This part closes the outboard side of the gear case that drives a robot vacuum's roller, and it supports the outer ends of the gear shafts. Measured from the roller's axis at the case's rim, 2 mm steel pins for an idler and a first gear stand at 18.6 and 33 mm on a straight line toward the motor at 47 mm and end 0.9 mm above the rim; the two gears on them end 0.4 mm below it, and the idler measures 22.4 mm over its teeth; the roller gear's teeth end 2.3 mm below the rim, and its 5.8 mm stub, which ends 1.4 mm above it, runs in a bush of 9 mm diameter and 4 mm length. The rim is rounded to 12.3 mm about the roller and 15.3 mm about the motor, the case's bosses for three 2.2 mm screws stand at (57.5, 0), (-10, 10) and (28, -15.8) mm, with x toward the motor and y a quarter turn anticlockwise from it as seen from outside, a jam loads the idler's pin with 38 N across the line of centres, hair and damp dust must stay out, and 100,000 are needed a year.

The shaft positions matter most, and the air is damp. Acetal takes up little water, so a moulded cover in it keeps its centres.

The plate is 2 mm thick and follows the rim. A shallow lap, 0.35 mm deep, sits just inside the case's wall and lengthens the path for dust. Beside the idler it is cut back to 11.6 mm from the pin, which clears the tooth tips by 0.4 mm and leaves the lap 0.3 mm wide at its narrowest. At its full width of 0.9 mm it would overhang the tips by 0.18 mm, and since it reaches 0.05 mm deeper than the thrust boss at the idler's pin, an idler that drifts outward would rub on the lap before it meets its boss. Three 2.2 mm screws hold the cover.

The first gear's pin enters a 2.05 mm blind hole. The idler's pin gets a slot of the same width but 2.35 mm long, pointing along the line of centres. The separating forces of its two meshes cancel in that direction, so the pin can settle between its neighbours, while the slot's sides take the 38 N load's outer share.

The bush sits in a boss that reaches 2 mm into the case, 0.3 mm short of the roller gear's teeth. Its seat is blind, with 1 mm of plastic over the end, so no dirt enters there.

The model, in CadQuery:

```python
"""Brush gear cover. The roller's axis is z, the motor lies toward +x, and the case's rim is at z = 12, with the outside up."""

import math
import cadquery as cq

THIN = 1.6
GAP, TIGHT = 0.3, 0.04  # play at seams; interference of press fits
SMALL_BOSS = 5.2
SMALL_CLEAR = 2.4
LEAD = 0.4  # lead-in chamfers
MOTOR_PINION, FIRST_WHEEL, FIRST_PINION = (0.5, 12), (0.5, 44), (0.6, 12)
IDLER = (0.6, 36)
ROLLER_WHEEL = (0.6, 26)
PIN_SEAT_D = 2.05
CASE_TOP, COVER_TOP = 12, 14  # along the pins, in the wheel and brush gear cases
PIN_Z = 0.9
PIN_BOSS_D = 4.4


def centres(a, b):
    return a[0] * (a[1] + b[1]) / 2


BUSH_D = 9
BUSH_L = 4
FIRST_AT = centres(MOTOR_PINION, FIRST_WHEEL)
DRIVE_R = (12.5, 15.5)
IDLER_AT = centres(ROLLER_WHEEL, IDLER)
DRIVE_FIRST_AT = IDLER_AT + centres(IDLER, FIRST_PINION)
DRIVE_MOTOR_AT = DRIVE_FIRST_AT + FIRST_AT
DRIVE_SCREWS = [(DRIVE_MOTOR_AT + 10.5, 0), (-10, 10), (28, -15.8)]
IDLER_ROOM_D = 23.2  # the lap is cut back to this, clear of the idler's teeth
STUB_BUSH_Z = 10


def polar(r, angle, centre=(0, 0)):
    return centre[0] + r * math.cos(math.radians(angle)), centre[1] + r * math.sin(math.radians(angle))


def discs(d, z0, z1, *places):
    return (
        cq.Workplane("XY", origin=(0, 0, z0))
        .pushPoints(places or [(0, 0)])
        .circle(d / 2)
        .extrude(z1 - z0)
    )


def teardrop(r0, r1, length, z0, z1):
    """Two circles, at the origin and at x = length, joined by their tangents."""
    slant = math.degrees(math.acos((r0 - r1) / length))
    return (
        cq.Workplane("XY", origin=(0, 0, z0))
        .moveTo(*polar(r0, slant))
        .threePointArc((-r0, 0), polar(r0, -slant))
        .lineTo(*polar(r1, -slant, (length, 0)))
        .threePointArc((length + r1, 0), polar(r1, slant, (length, 0)))
        .close()
        .extrude(z1 - z0)
    )


def lead_in(d, z, place=(0, 0), size=LEAD):
    """A cone that chamfers the mouth of a bore that runs up from z."""
    return (
        cq.Workplane("XZ")
        .polyline([(0, z), (d / 2 + size, z), (d / 2 - 0.1, z + size + 0.1), (0, z + size + 0.1)])
        .close()
        .revolve(360, (0, 0), (0, 1))
        .translate((*place, 0))
    )


DRIVE_PINS = [(IDLER_AT, 0), (DRIVE_FIRST_AT, 0)]


def drive_outline(inset, z0, z1):
    return teardrop(DRIVE_R[0] - inset, DRIVE_R[1] - inset, DRIVE_MOTOR_AT, z0, z1)


cover = drive_outline(0.2, CASE_TOP, COVER_TOP).union(
    discs(SMALL_BOSS + 0.2, CASE_TOP, COVER_TOP, *DRIVE_SCREWS[1:])
)

# The lap that keeps dust out of a gear case
LIP = (CASE_TOP, CASE_TOP - 0.35)
lip = (
    drive_outline(THIN + 0.15, *LIP)
    .cut(drive_outline(THIN + 1.05, *LIP))
    .cut(discs(SMALL_BOSS + 4, *LIP, *DRIVE_SCREWS))
    .cut(discs(IDLER_ROOM_D, *LIP, DRIVE_PINS[0]))
)
cover = cover.union(lip)

# Thrust bosses and blind holes for gear pins: a slip fit in the cover
mouth = CASE_TOP - GAP
cover = cover.union(discs(PIN_BOSS_D, CASE_TOP, mouth, *DRIVE_PINS))
cover = cover.cut(discs(PIN_SEAT_D, mouth, COVER_TOP - PIN_Z, *DRIVE_PINS))
for pin in DRIVE_PINS:
    cover = cover.cut(lead_in(PIN_SEAT_D, mouth, pin))

# The idler's seat is a slot along the line of centres, in which its two meshes cancel
cover = cover.cut(
    cq.Workplane("XY", origin=(0, 0, mouth))
    .center(*DRIVE_PINS[0])
    .slot2D(PIN_SEAT_D + GAP, PIN_SEAT_D)
    .extrude(COVER_TOP - PIN_Z - mouth)
)

cover = (
    cover.union(discs(BUSH_D + 4, CASE_TOP, STUB_BUSH_Z))
    .union(discs(BUSH_D + 4, COVER_TOP, COVER_TOP + 1))
    .cut(discs(BUSH_D - 2 * TIGHT, STUB_BUSH_Z, STUB_BUSH_Z + BUSH_L))
    .cut(lead_in(BUSH_D - 2 * TIGHT, STUB_BUSH_Z))
    .cut(discs(SMALL_CLEAR, CASE_TOP, COVER_TOP, *DRIVE_SCREWS))
)

result = cover
```
